- The pin joins a push-pull rod to the lever on a walking robot's shin. Measure from the seat in the shin's outboard face, inward along the pin.
- Shin: 14 mm bore, chamfered 0.4 mm at the seat, with a slot for the rod from 5.35 to 18.35 mm. The seat is a recess of 19 mm diameter, 0.65 mm deep. The bore ends at 41.35 mm, in a 21 mm counterbore.
- The thigh's fork passes 1.65 mm outside the seat.
- Rod: 12 mm wide, on a full set of needles, 8.6 mm long, that run directly on the pin.
- A cap, 20 mm across and 3.5 mm thick, closes the inboard end with a countersunk M5 × 10 screw. It must not squeeze the slot shut.
- An M4 set screw at 25.35 mm stops the pin turning.
- Load: 12 kN either way, while the rod swings through 132°. Greased, indoors.
- 100 a year.

Needles rolling straight on the pin need a hard, true surface over a tough core. So it is 16MnCr5, turned, case-hardened and ground to 13.98 mm.

The load is shared by both sides of the slot: 12 kN / (2 × 153 mm²) = 39 MPa in shear. Bending at the rod's middle, with the load spread over the needles' 8.6 mm, is 6 kN × 7.0 mm / 268 mm³, about 157 MPa.

The head is 18 mm across and only 1.2 mm high. The fork passes 1.65 mm from the seat, so 0.45 mm stays free. A 0.5 mm radius under the head avoids a sharp corner at the change of section.

The shank is 41.45 mm long, 0.1 mm more than the bore. The cap therefore lands on the pin's end and leaves the slot its width. An M5 thread, drilled 10 mm deep, takes the cap's screw, which reaches in 6.5 mm.

CAD program (OpenSCAD, mm):

```openscad
// Knee rod pin. z = 0 is the head's seat; the shank runs inward from it, toward -Z.

$fn = 96;

LEAD_IN = 0.4;  // chamfer on bores, spigots and shaft ends
SHIN_HALF = 25;
KNEE_ROD_NEEDLE = [14, 20, 12];
PIN_PLAY = 0.02;
PIN_ROOT = 0.5;
PIN_TAP = 10;
ROD_PIN_HEAD = [18, 1.2];  // the head's diameter and height
ROD_PIN_END = -17;  // the end of the bore at the cap, from the shin's middle
WASHER_SUNK = 0.65;
eps = 0.01;

ROD_PIN = SHIN_HALF - WASHER_SUNK - ROD_PIN_END + 0.1;  // its cap doesn't squeeze the slot
d = KNEE_ROD_NEEDLE[0];
length = ROD_PIN;
head = ROD_PIN_HEAD[0];
high = ROD_PIN_HEAD[1];

r = (d - PIN_PLAY) / 2;

// Half section (radius, z), with the root rounded under the head
module profile() {
    polygon(concat(
        [
            [0, high],
            [head / 2 - high / 4, high],
            [head / 2, high - high / 4],
            [head / 2, 0]
        ],
        [for (i = [0 : 24]) let (a = 90 + i * 90 / 24)
            [r + PIN_ROOT + PIN_ROOT * cos(a), -PIN_ROOT + PIN_ROOT * sin(a)]],
        [
            [r, -length + LEAD_IN],
            [r - LEAD_IN, -length],
            [0, -length]
        ]
    ));
}

difference() {
    rotate_extrude() profile();
    translate([0, 0, -length - eps]) cylinder(d = 5, h = PIN_TAP + eps);
}
```
